So that a pool cleaner's hose doesn't wind up, this pipe turns with the hose and carries the water from the cleaner to it. Heights are from the thrust washer it turns on: the nut that traps it has a recess 37.5 mm across and 3.4 mm high, then a bore that narrows from 33.7 mm to a 30.8 mm bearing land between 123 and 133 mm; the hose connector slides on from above, its bore narrows from 29.7 mm at 174 mm to 28.8 mm at 224 mm, and the 26.9 mm rim inside its tip, 5 mm long, ends at 229 mm. The connector must click on, hold a 60 N pull and come off by hand once the hose is removed; stones of 8 mm pass, the water is chlorinated, and the hose presses sideways with about 10 N; 50,000 a year.

A flange 37 mm across and 3 mm thick turns in the recess with 0.4 mm of end play. Above it the pipe runs on a 33.2 mm land, 10 mm long, and again in the nut's upper land, 120 mm away. Between them it is relieved by 0.25 mm a side, so only the ends rub.

ASA is stiff enough for this long pipe and is injection moulded. One core forms the bore, which narrows from 27.6 to 23 mm as draft and still passes 8 mm stones.

Two latches at the top, each 14 mm wide between slits, hook over the connector's tip. Their backs are square and catch 0.8 mm, so 60 N on 2 · 14 · 0.8 = 22 mm² is 2.7 MPa, and a pull doesn't cam them open, though it leans them inward, so their hold has to be tested. They stand 9 mm beyond the tip, where fingers can pinch them.

The gate sits on a flat, 0.6 mm deep, on the flange's rim, so that its stub can't rub in the recess.

The model, in CadQuery:

```python
"""Swivel pipe. Turns with the hose; its flange is trapped under the hand nut, and its latches hold the connector"""

import math
import cadquery as cq

S_TUBE_TOP = 465
S_CUFF = 646
CORE_DRAFT = math.tan(math.radians(0.55))
WASHER_T = 2
SWIVEL_D, SWIVEL_WALL, SWIVEL_FLANGE_D, SWIVEL_FLANGE_T = 33.2, 2.8, 37, 3
GATE_FLAT = 0.6  # on the rim of the swivel's flange; it keeps the gate's vestige off the hand nut
LAND_L, RELIEF = 10, 0.25  # the swivel pipe runs on a land at each end of the hand nut's neck
LATCH_W, LATCH_L, LATCH_GAP = 14, 28, 2  # two latches hook over the end of the connector's spigot
LATCH_CATCH, LATCH_TAB = 0.8, 9  # their backs are square; with the hose off, their tabs are pinched to free it
STUB_PLAY, RIM_L, RIM_SLOPE = 0.15, 5, 0.5  # the rim inside the spigot's tip, which lies between the pipe's shoulder and its latches
END_PLAY = 0.4
SPIGOT_L = 50
S_SWIVEL = S_TUBE_TOP + WASHER_T
S_RIM = S_CUFF + SPIGOT_L - RIM_L
SWIVEL_L = S_CUFF + SPIGOT_L + END_PLAY + LATCH_TAB - S_SWIVEL


def swivel_r(s):
    """Of the swivel pipe above its lower land."""
    return SWIVEL_D / 2 - RELIEF - CORE_DRAFT * (s - S_SWIVEL - SWIVEL_FLANGE_T)


def swivel_bore_r(s):
    return SWIVEL_D / 2 - SWIVEL_WALL - CORE_DRAFT * (s - S_SWIVEL)


def rim_r():
    """Inside the tip of the connector's spigot."""
    return swivel_r(S_RIM) - LATCH_CATCH


def turned(*points):
    """A half section (r, z) revolved about Z."""
    return cq.Workplane("XZ").polyline(points).close().revolve(360, (0, 0, 0), (0, 1, 0))


def swivel_blank():
    flange, land, shoulder, back = SWIVEL_FLANGE_D / 2, SWIVEL_FLANGE_T + LAND_L, S_RIM - S_SWIVEL, SWIVEL_L - LATCH_TAB
    barb, neck = swivel_r(S_RIM), rim_r() - STUB_PLAY
    return turned((swivel_bore_r(S_SWIVEL), 0), (flange - 0.4, 0), (flange, 0.4), (flange, SWIVEL_FLANGE_T), (SWIVEL_D / 2, SWIVEL_FLANGE_T), (swivel_r(S_SWIVEL + land) + RELIEF, land),
                  (swivel_r(S_SWIVEL + land + 1), land + 1), (barb, shoulder - RIM_SLOPE * LATCH_CATCH), (neck, shoulder + RIM_SLOPE * STUB_PLAY), (neck, back), (barb, back), (barb, back + 3),
                  (neck - 0.6, SWIVEL_L), (swivel_bore_r(S_SWIVEL + SWIVEL_L), SWIVEL_L))


def latch_gaps():
    """What is left out beside the two latches: a slit, and all that would stand above the shoulder."""
    root, shoulder, side = SWIVEL_L - LATCH_TAB - LATCH_L, S_RIM - S_SWIVEL + 1, LATCH_W / 2

    def section(grow):
        near, far = side + 0.2 - grow, side + LATCH_GAP - 0.2 + grow
        low, step, out, top = root - grow, shoulder - grow, SWIVEL_D + grow, SWIVEL_L + 1 + grow
        return [(near, low), (far, low), (far, step), (out, step), (out, top), (near, top)]

    depth = SWIVEL_D / 2
    return (
        cq.Workplane("XZ")
        .polyline(section(0)).close()
        .workplane(offset=depth)
        .polyline(section(depth * math.tan(math.radians(1)))).close()
        .loft(ruled=True)
        .mirror("XZ", union=True)
        .mirror("YZ", union=True)
    )


# flat for the gate
gate_flat = cq.Workplane("XY").box(2 * GATE_FLAT, SWIVEL_FLANGE_D, 3 * SWIVEL_FLANGE_T).translate((SWIVEL_FLANGE_D / 2, 0, 0))

result = swivel_blank().cut(gate_flat).cut(latch_gaps())
```
